- Keeps a pair of batteries in place on the floor of a tracked firefighting robot.
- Each battery is 138 × 228 × 210 mm and weighs 14.5 kg. The two stand side by side, 0.3 mm apart.
- A foam liner goes round the pair: 286.3 × 238 outside, corner radius 11, 8 high.
- Two M8 rods stand on the line between the batteries, 129 mm each side of the pair's centre. They pull a clamp bar down on the batteries.
- The floor is flat 3 mm S235, 358 mm wide between the walls, and must stay watertight.
- Worst case: the robot lies on its roof, and the rods carry 29 kg, or 285 N.
- 200 a year.

The frame has to stop the batteries from sliding and anchor two rods without piercing the floor. A ring does both. It is laser-cut from 10 mm S235, which welds straight to the steel floor.

The opening is the liner's outline, 286.3 × 238 with 11 mm corners. The ring round it is 10 wide, and at 10 thick it stands 2 above the liner.

The rods fall on the ring's outer edge, where a 10 mm strip has too little metal round an M8 thread. A round ear of 13 mm radius is therefore added at each rod. The M8 thread runs right through, which gives up to 10 mm of engagement for about 143 N a rod. The floor closes the hole from below, so no screw passes through the hull.

CAD program (CadQuery, mm):

```python
"""Battery frame."""

import cadquery as cq

SIDES = (1, -1)  # rear, front
BATTERY = (138, 228, 210)
BATTERY_PLAY = 0.3
LINER_W = 5
BATTERY_ROD_Y = 129
TRAY_T = 10

BATTERY_RODS = [(0, s * BATTERY_ROD_Y) for s in SIDES]
POCKET = (2 * (BATTERY[0] + LINER_W) + BATTERY_PLAY, BATTERY[1] + 2 * LINER_W, 6 + LINER_W)

bosses = cq.Workplane("XY").pushPoints(BATTERY_RODS).circle(13).extrude(TRAY_T)
pocket = cq.Workplane("XY").rect(POCKET[0], POCKET[1]).extrude(TRAY_T).edges("|Z").fillet(POCKET[2])

frame = (
    cq.Workplane("XY")
    .rect(POCKET[0] + 20, POCKET[1] + 20)
    .extrude(TRAY_T)
    .edges("|Z")
    .fillet(POCKET[2] + 10)
    .union(bosses)
    .cut(pocket)
    .faces(">Z")
    .workplane(origin=(0, 0, 0))
    .pushPoints(BATTERY_RODS)
    .hole(8)  # M8 threads right through
)

result = frame
```
